- Forms the four black sides of a small camera quadcopter and carries its video board.
- Datum: centre of the main board's top face, z up, camera toward -y. The part stands on this face.
- White top shell: openings on ±x and ±y, 16.1 mm wide, inner edge an arc of radius 9.5 centred 16.8 out. Its ribs pass over the centre at z 5.95.
- Video board: 0.8 mm thick, underside at z 3, two 1.3 mm holes at (5.4, ±8.9). It takes 10 N toward -x when the card is pushed. A pin header at (-8.1, -6.15), soldered to it and to the main board, also holds it up.
- Memory card: 11 x 1 mm, enters from +x at z 2.1; outer edge at x 11.45.
- Camera: 6 x 6 x 2 mm block, back at y -9.3; 5 mm barrel to y -14.8; axis at z 0. Cover the upper half; the camera is glued in. The bottom shell covers the lower half with a hood 8.1 mm wide, its barrel 3.95 mm in radius and ending at y -14.5.
- Camera ribbon: 5.5 mm wide, rises behind the block to z 4.4 and runs into a socket on the video board, 7 x 3.2 mm, centred at y -4.2, top at z 4.8.
- Charging socket: 4 x 2.9 mm, mouth at y 11.
- Lamp: 1.1 mm light path at (-5.3, 9.2).
- A thumb on the shell may press on the middle with 30 N.
- 100,000 a year.

Four loose panels would each need their own fixing. A cross-shaped web, 1 mm thick and about 4 mm wide, makes them one black ABS moulding that the shell and main board trap between them. Its top is at z 5.9, so the shell's ribs land on it after 0.05 mm and the panels carry the press down to the board. They don't carry all of it: the web is only 0.1 mm clear of the ribbon socket. As two strips 14.8 mm long, clamped at the panels, it bends that far in the middle at about 2 x 192 x 2300 x 0.333 x 0.1 / 14.8³ = 9 N. The socket starts 2.6 mm from the middle, where the web bends 0.72 times as far, so a press of more than about 9 / 0.72 = 12.5 N bears on it. A ribbon socket isn't made to carry that. The web must get one more rest, 1 x 3 mm, from its middle down to the video board at z 3.8, on a spot kept free of parts. The board then shares the press from the start, and the socket sinks with it, clear of the web.

The video board hangs from two 1.2 mm pegs, heat-staked into heads 0.4 mm high. The card's 10 N shears them at 10 / (2 x 1.13 mm²) = 4.4 MPa. It also bends them at their shoulders, 0.4 mm above the middle of the board's thickness: 5 x 0.4 / 0.17 mm³ = 11.8 MPa, against about 40 MPa for ABS. If all 30 N of a thumb's press came through the middle rest, the pin header would take 30 x 5.4 / 13.5 = 12 N and the pegs 18 N. The header stands toward -y, so the peg at +y gets 9 + 12 x 6.15 / 17.8 = 13.1 N, which shears its head at 13.1 / 1.51 mm² = 8.7 MPa, under half of what ABS bears in shear. Two rests on the web steady the board from above.

The card slot is 11.5 x 1.3 mm at its throat and flares outward, to guide the card and admit a fingernail. It faces sideways, so it takes a slide in the mould. The camera hood, socket opening and lamp hole all open along the mould's draw.

CAD program (build123d, mm):

```python
"""Cowl. The brief's datum, the main board's top face, is at z = SEAM_Z = 12.8 here; x and y are the same."""

import functools
import math
from build123d import *

WALL = 0.9  # least wall in ABS
CURVED_WALL = 1
DRAFT = 1
SLOPE = math.tan(math.radians(DRAFT))
SHUT_OFF = 3  # draft where a mould's steel shuts on steel
LEAD_IN = 0.4
PLAY = 0.05  # in and round bought parts
FIT = 0.1  # on each side of a moulded face
BOARD_T = 0.8
BOARD_Z = 12  # underside of the main board
SEAM_Z = BOARD_Z + BOARD_T  # top of the main board, where the top shell's rim lies
CROWN = [(0, 7.5), (7.5, 7.1), (15, 6.1), (24, 4.4)]  # top shell: distance from the centre along an arm, height over the rim
FLANK = [(6, 19.7), (9.7, 18.5), (10.8, 16.8), (11.35, SEAM_Z)]  # distance from the centre, z
FLANK_AXIS = 26.8  # a flank is turned about this upright
FACET_ROUND, FLANK_ROUND = 1.2, 0.45
SCALLOP_Y, SCALLOP_R, SCALLOP_W, SCALLOP_ROUND = 7.4, 9.4, 15.9, 2.2
WEB_W, WEB_FLAT, WEB_TOP, WEB_END_Z = 4, 5.8, 18.7, 18.3  # a cross close under the crown ties the flanks
REST_X, REST_W = 8, 3  # the recorder lies against two rests and the shoulders of two pegs
PEGS, PEG_D, PEG_TIP, SHOULDER_D, SHOULDER_TOP = [(5.4, 8.9), (5.4, -8.9)], 1.2, 1.3, 2, 17.65
STAKE_D, STAKE_H = 2, 0.4  # head of a heat-staked peg
LAMP_XY, LAMP_D = (-5.3, 9.2), 1.1
LENS_D = 5
LENS_Y = -14.8
BLOCK_W, BLOCK_Y, BLOCK_L = 6, -9.3, 2
HOOD_W, HOOD_Y, HOOD_R, HOOD_END, HOOD_CHAMFER = 8.1, -12.3, 3.95, -14.5, 0.7
HOOD_L = BLOCK_Y - HOOD_Y - 0.2
RECORDER_Z = 15.8  # underside of the video board, called the recorder here
RECORDER_TOP = RECORDER_Z + BOARD_T
SOCKET_MOUTH = 9.85
CARD_T = 0.76
CARD_LIP = 1
CARD_OUT = 1.6
CARD_END, CARD_Z = SOCKET_MOUTH + CARD_OUT, RECORDER_Z - 0.4 - CARD_T
CARD_SLOT_W, CARD_SLOT_H, CARD_SLOT_Z, CARD_THROAT = 11.5, 1.3, CARD_Z + CARD_T - CARD_LIP / 2, 10.45
CHARGE_SIZE = (4, 4.25, 2.9)


def turned(points):
    """A ring or plug about z from its half section (r, z)."""
    with BuildPart() as part:
        with BuildSketch(Plane.XZ):
            Polygon(*points, align=None)
        revolve(axis=Axis.Z)
    return part.part


def drafted(length, width, z0, z1, radius=0.0, taper=DRAFT, at=(0, 0)):
    """A block that has its size at z0 and narrows toward z1."""
    with BuildPart() as part:
        with BuildSketch(Plane((*at, z0), x_dir=(1, 0, 0), z_dir=(0, 0, z1 - z0))):
            RectangleRounded(length, width, radius) if radius else Rectangle(length, width)
        extrude(amount=abs(z1 - z0), taper=taper)
    return part.part


def pin(d, z0, z1, taper=DRAFT):
    """A round pin that has its size at z0 and narrows toward z1."""
    return turned([(0, z0), (d / 2, z0), (d / 2 - abs(z1 - z0) * math.tan(math.radians(taper)), z1), (0, z1)])


def scallop(grow=0.0):
    """The plan of the rear flank, drawn upward with draft."""
    with BuildPart() as part:
        with BuildSketch(Plane.XY.offset(SEAM_Z)) as plan:
            with BuildLine():
                half, centre = SCALLOP_W / 2 + grow, SCALLOP_Y + SCALLOP_R
                corner = centre - math.sqrt((SCALLOP_R + grow) ** 2 - half**2)
                ThreePointArc((-half, corner), (0, SCALLOP_Y - grow), (half, corner))
                Polyline((half, corner), (half, 14.5), (-half, 14.5), (-half, corner))
            make_face()
            fillet(plan.vertices().group_by(Axis.Y)[0], SCALLOP_ROUND + grow)
        extrude(amount=CROWN[0][1] + 0.5, taper=DRAFT)
    return part.part


def lamp_hole():
    """The recording lamp shines through shell and cowl."""
    return Pos(*LAMP_XY) * pin(LAMP_D + 0.1, RECORDER_Z, FLANK[0][1] + 0.5)


def make_shell(skin, hollow):
    with BuildPart() as shell:
        add(skin)
        add(hollow, mode=Mode.SUBTRACT)
    return shell.part


def flank(profile):
    """A quarter turn of that profile about the rear flank's axis."""
    with BuildPart() as part:
        with BuildSketch(Plane.YZ) as section:
            Polygon((profile[0][0], SEAM_Z), *profile, align=None)
            fillet(section.vertices().sort_by(Axis.X)[2:4], FACET_ROUND)
        revolve(axis=Axis((0, FLANK_AXIS, 0), (0, 0, 1)), revolution_arc=90)
    return part.part.rotate(Axis((0, FLANK_AXIS, 0), (0, 0, 1)), -45)


def barrel(radius, y0, y1, upper, edge=0.0):
    """Half a cylinder round the lens, its front edge chamfered."""
    with BuildPart() as part:
        with BuildSketch(Plane.XY.offset(SEAM_Z)):
            Polygon((0, y0), (radius, y0), *([(radius, y1 + edge), (radius - edge, y1)] if edge else [(radius, y1)]), (0, y1), align=None)
        revolve(axis=Axis((0, 0, SEAM_Z), (0, -1 if upper else 1, 0)), revolution_arc=180)
    return part.part


def under_crown(down, reach):
    """A plug that stands on the seam and ends that far under the web's top."""
    return turned([(0, SEAM_Z), (reach, SEAM_Z), (reach - FIT, WEB_END_Z - down), (SCALLOP_Y, WEB_END_Z - down), (WEB_FLAT, WEB_TOP - down), (0, WEB_TOP - down)])


def card_slot():
    """Opening for a microSD card in the left flank: a funnel that leads the card to its socket and lets a nail push it; a slide of the mould forms it."""
    half, throat = CARD_SLOT_H / 2, FLANK_AXIS - CARD_THROAT
    lip = [(throat + 1, half - 0.04), (throat, half), (throat - 2 * LEAD_IN, half + 1.5 * LEAD_IN), (0, half + 1.5 * LEAD_IN)]
    side = [(CARD_THROAT - 2, CARD_SLOT_W / 2 - 0.05), (CARD_END + FIT, CARD_SLOT_W / 2), (CARD_END + 1, CARD_SLOT_W / 2 + LEAD_IN), (1.5 * FLANK_AXIS, CARD_SLOT_W / 2 + 1)]
    with BuildPart() as slot:
        with Locations((FLANK_AXIS, 0, CARD_SLOT_Z)):
            add(turned([*lip, *[(r, -z) for r, z in reversed(lip)]]))
        with BuildSketch(Plane.XY.offset(CARD_SLOT_Z)):
            Polygon(*side, *[(x, -y) for x, y in reversed(side)], align=None)
        extrude(amount=CARD_SLOT_H + 1, both=True, mode=Mode.INTERSECT)
    return slot.part


@functools.cache
def cowl_skin():
    with BuildPart() as side:
        add(flank(FLANK))
        add(scallop(), mode=Mode.INTERSECT)
        sides = [edge for face in side.faces() if abs(face.normal_at().Z) < 2 * SLOPE for edge in face.edges()]
        fillet([edge for edge in sides if sides.count(edge) == 1 and edge.center().Z > SEAM_Z + 0.1], FLANK_ROUND)
    with BuildPart() as hood:
        add(drafted(HOOD_W, HOOD_L, SEAM_Z, SEAM_Z + HOOD_W / 2 + PLAY, at=(0, HOOD_Y + HOOD_L / 2)))
        fillet(hood.edges().group_by(Axis.Z)[-1], 0.4)
    with BuildPart() as web:
        with PolarLocations(0, 2, angular_range=180):
            add(drafted(WEB_W + 0.5, 4 * SCALLOP_Y, SEAM_Z, WEB_TOP + FIT, taper=SHUT_OFF))
        add(under_crown(0, SCALLOP_Y + 1.5), mode=Mode.INTERSECT)
    with BuildPart() as skin:
        with PolarLocations(0, 4):
            add(side.part)
        add(web.part)
        with Locations(PEGS):
            add(pin(SHOULDER_D + 0.4, SEAM_Z, SHOULDER_TOP, taper=SHUT_OFF))
        add(hood.part)
        add(barrel(HOOD_R, HOOD_Y + 1, HOOD_END, True, HOOD_CHAMFER))
    return skin.part


@functools.cache
def cowl_hollow():
    inner = [(y - dy, z - dz) for (y, z), (dy, dz) in zip(FLANK, [(0, 1), (0.62, 0.85), (0.9, 0.36), (0.95, 0)])]
    with BuildPart() as side:
        add(flank(inner))
        with Locations(*[(way * SCALLOP_W / 2, FLANK[-1][0] + 3) for way in (1, -1)]):  # end walls
            add(drafted(2 * WALL + 0.1, 6, SEAM_Z, FLANK[0][1], taper=-DRAFT), mode=Mode.SUBTRACT)
        add(drafted(SCALLOP_W + 0.5, 2 * FLANK_AXIS, SEAM_Z, FLANK[0][1]), mode=Mode.INTERSECT)
        add(drafted(WEB_W + 0.4, 2 * (SCALLOP_Y + 1.1), FLANK[0][1], WEB_END_Z - CURVED_WALL - FIT), mode=Mode.SUBTRACT)
    tip = RECORDER_Z - PEG_TIP
    peg = turned([(0, tip), (PEG_D / 2 - 0.25, tip), (PEG_D / 2 - 0.01, tip + LEAD_IN), (PEG_D / 2, RECORDER_TOP), (SHOULDER_D / 2 + FIT, RECORDER_TOP),
                  (SHOULDER_D / 2 + FIT + PLAY, FLANK[0][1]), (0, FLANK[0][1])])
    pocket = BLOCK_L + FIT + 1
    with BuildPart() as hollow:
        with PolarLocations(0, 4):
            add(side.part)
        add(under_crown(CURVED_WALL, SCALLOP_Y + 1.7))
        with Locations((REST_X, 0), (-REST_X, 0)):
            add(drafted(WALL + PLAY, REST_W, WEB_END_Z, RECORDER_TOP), mode=Mode.SUBTRACT)
        with Locations(PEGS):
            add(peg, mode=Mode.SUBTRACT)
        for x, y in PEGS:  # a rib ties each peg to its flank
            add(drafted(WALL, 2.4, FLANK[0][1], RECORDER_TOP + FIT, at=(x, y + math.copysign(1.2, y))), mode=Mode.SUBTRACT)
        add(drafted(BLOCK_W + 2 * FIT, pocket, SEAM_Z, SEAM_Z + BLOCK_W / 2 + FIT, at=(0, BLOCK_Y - BLOCK_L - FIT + pocket / 2)))
        add(barrel(LENS_D / 2 + FIT, BLOCK_Y, LENS_Y, True))
        add(drafted(CHARGE_SIZE[0] + 1, 4, SEAM_Z, SEAM_Z + CHARGE_SIZE[2] + 2 * FIT, at=(0, FLANK[-1][0] - 1)))  # opening of the charging socket
        add(lamp_hole())
    return hollow.part


def moulded_cowl():
    """The cowl as it leaves the mould, its pegs still straight."""
    with BuildPart() as cowl:
        add(make_shell(cowl_skin(), cowl_hollow()))
        add(card_slot(), mode=Mode.SUBTRACT)
    return cowl.part


with BuildPart() as cowl:
    add(moulded_cowl())
    with Locations(PEGS):  # the pegs' ends are staked under the recorder board
        add(pin(STAKE_D, RECORDER_Z, RECORDER_Z - PEG_TIP - FIT), mode=Mode.SUBTRACT)
        add(pin(STAKE_D + FIT, RECORDER_Z, RECORDER_Z - STAKE_H, taper=15))

result = cowl.part
```
